In the nose of a robot's outer arm, a sleeve turns round the tool shaft in two ball bearings. This piece carries their outer rings. Datum: the shaft's axis and the flat seat in the nose; z up, mm.
- Nose: 74 bore; four M4 screws come up through the seat on a 66 circle at 45°.
- Bearings: 45 x 58 x 7, as far apart as the height allows. A wave washer, 2 high when fitted, preloads the upper one from above under a flat ring plate with M3 screws.
- Sleeve: its 49 mm shoulder turns under the lower bearing, 4 high.
- Room: a belt pulley turns above z 61.5, and its hub, 57 across, above z 57; the plate takes 2 of this, and 5 with its screw heads.
- A thin sensor lead passes under the piece along y 3, from the −x side.
- Load: 60 N m of tilt.
- 3,000 a year.

Tilt decides the height. At 54 mm the housing sets the bearings 39 mm apart, so 60 N m puts 1.5 kN on each, and the plate and its screws still clear the pulley.

It is turned from C45 tube and blackened. One 58 mm bore, open at the top, holds both outer rings, so they line up. A lip with a 54 mm opening carries the lower ring. The lip is 6 mm high, which leaves 2 mm under the sleeve's turning shoulder. Above the upper ring, 2 mm remain for the wave washer.

The wall is 8 mm thick, and all threads lie in its middle on the 66 mm circle: four M4 from below, 10 mm deep, and four M3 from above, 7 mm deep and turned by 45° from them.

A groove 4.8 mm wide and 4 mm deep across the underside lets the sensor's lead in.

CAD program (CadQuery, mm):

```python
"""Spline housing."""

import cadquery as cq

PITCH = {3: 0.5, 4: 0.7, 5: 0.8, 6: 1, 8: 1.25}
TAP_DRILL = {3: 2.5, 4: 3.3, 5: 4.2, 6: 5, 8: 6.8}
FIT = 0.04
EDGE = 0.5
LEAD_SLOT = [(-304, 3), (-314.5, 3)]
B6809 = (45, 58, 7, 49)
HOUSING_D = 74
HOUSING_HEIGHT = 54
HOUSING_LIP = 54
HOUSING_FLOOR = 6
GROOVE_FOR_LEAD = (4.763, 4)
HOUSING_SCREWS = (66 / 2, 45, 360, 4)  # radius, start, angle, count
RETAINER_SCREWS = (66 / 2, 0, 360, 4)
HOUSING_SCREW_DEPTH = 10
RETAINER_DEPTH = 7


def blind_hole(d, depth, pilot, extra):
    """A hole down from z = 0, with its pilot drill's run-on and point."""
    end = -depth - extra
    return (
        cq.Workplane("XZ")
        .polyline([
            (0, 1), (d / 2, 1), (d / 2, -depth), (pilot / 2, -depth),
            (pilot / 2, end), (0, end - 0.3 * pilot),
        ])
        .close()
        .revolve(360, (0, 0, 0), (0, 1, 0))
    )


def tapped_holes(size, at, face, depth):
    """Tapped holes into a face, against the normal of its workplane."""
    hole = blind_hole(size, depth, TAP_DRILL[size], 3 * PITCH[size]).val()
    return face.polarArray(*at).eachpoint(lambda loc: hole.moved(loc), True)


bottom = cq.Workplane("XY").workplane(invert=True)
top = cq.Workplane("XY", origin=(0, 0, HOUSING_HEIGHT))

# turned body, with its edges chamfered
housing = (
    cq.Workplane("XY")
    .circle((HOUSING_D - FIT) / 2)
    .circle(HOUSING_LIP / 2)
    .extrude(HOUSING_HEIGHT)
    .cut(
        cq.Workplane("XY", origin=(0, 0, HOUSING_FLOOR))
        .circle(B6809[1] / 2)
        .extrude(HOUSING_HEIGHT - HOUSING_FLOOR)
    )
    .faces("<Z or >Z").edges().chamfer(EDGE)
    .edges(cq.selectors.RadiusNthSelector(0)).edges(">Z").chamfer(EDGE)
)

housing = housing.cut(tapped_holes(4, HOUSING_SCREWS, bottom, HOUSING_SCREW_DEPTH))
housing = housing.cut(tapped_holes(3, RETAINER_SCREWS, top, RETAINER_DEPTH))

(width, depth), y = GROOVE_FOR_LEAD, LEAD_SLOT[0][1]
housing = housing.cut(
    cq.Workplane("XY")
    .box(HOUSING_D, width, depth, centered=False)
    .translate((-HOUSING_D, y - width / 2, 0))
)

result = housing
```
